A refrigerator door must shut itself from any angle below 80°, yet stay where it is left from 105° up to its stop at 120°. A spring inside the door does the work. Your part turns the spring's push into closing torque, at least 2.5 N m before friction.

It slides in a square steel tube, 27 mm inside, that turns with the door: anticlockwise seen from above as the door opens. Through the tube's middle stands a fixed 12 mm shaft with a hardened cross pin, 6 mm in diameter and 24 mm long. The part is pushed up against this pin.

Datum is the pin's underside. With the door open, the spring's upper end is 42 mm below it, and the spring pushes with 563 N. It loses 14.1 N for each millimetre it extends. It is 25 mm across, of 4 mm wire. Above the datum 33 mm are free.

The closer is packed with grease and should outlast the refrigerator. We need 2,000 a year.

Two helical ramps, half a turn apart, bear on the two ends of the pin, so the push stays central. They rise 12 mm in 92° (1.61 rad). Shut, the spring gives 563 − 12 × 14.1 = 394 N, and the torque is 394 × 12 / 1.61 = 2.9 N m. Beyond 92° the pin rests on a flat and the door stays.

Each ramp runs on for 35° past the shut position. At the bore the pin's half width alone takes 27°, so with less than that it would jam against the end wall.

The ramp's floor dips toward the bore, where the slope is steeper. A plain helical floor would touch the pin only at its inner end.

The lower 22 mm is a 26.4 mm square that slides in the tube without turning. The 13 mm bore clears the shaft.

Such ramps are awkward to mill, so the part is investment cast. On the flat the pin presses with about 0.418 × √(51 N/mm × 206,000 / 3) = 780 MPa, so I use 42CrMo4, hardened to 52 HRC.

CAD program (CadQuery, mm):

```python
"""Closer cam."""

from math import hypot, radians
import cadquery as cq

PIN_D = 12
CLOSER_W = 30
CLOSER_T = 1.5
CAM_H = 42
CROWN = 20
CAM_RISE = 12
CAM_ANGLE = 92
CROSS_PIN = 6

across, run, lead = CLOSER_W - 2 * CLOSER_T - 0.6, CAM_ANGLE + 35, CAM_RISE * 360 / CAM_ANGLE
drop, climb = lead * run / 360, CAM_RISE / radians(CAM_ANGLE)
track = [(r, -drop - CROSS_PIN / 2 * (hypot(1, climb / r) - 1)) for r in (6, 9, 13)]  # the pin bears on the ramp's whole width
path = cq.Wire.makeHelix(lead, drop + 2, 9, center=cq.Vector(0, 0, -drop), lefthand=True)
ramp = (
    cq.Workplane("XZ")
    .moveTo(*track[0])
    .threePointArc(track[1], track[2])
    .lineTo(track[-1][0], 1)
    .lineTo(track[0][0], 1)
    .close()
    .sweep(path, isFrenet=True)
)

p = (
    cq.Workplane("XY", origin=(0, 0, -CAM_H))
    .rect(across, across)
    .extrude(CAM_H - CROWN)
    .edges("|Z")
    .fillet(2)
    .union(cq.Workplane("XY", origin=(0, 0, -CROWN)).circle(25 / 2).extrude(CROWN))
    .edges(cq.selectors.NearestToPointSelector((0, 0, -CROWN)))
    .fillet(0.6)
    .cut(cq.Workplane("XY", origin=(0, 0, -CAM_H)).circle((PIN_D + 1) / 2).extrude(CAM_H))
)
for turn in (0, 180):
    p = p.cut(ramp.rotate((0, 0, 0), (0, 0, 1), run - CAM_ANGLE + turn))

result = p
```
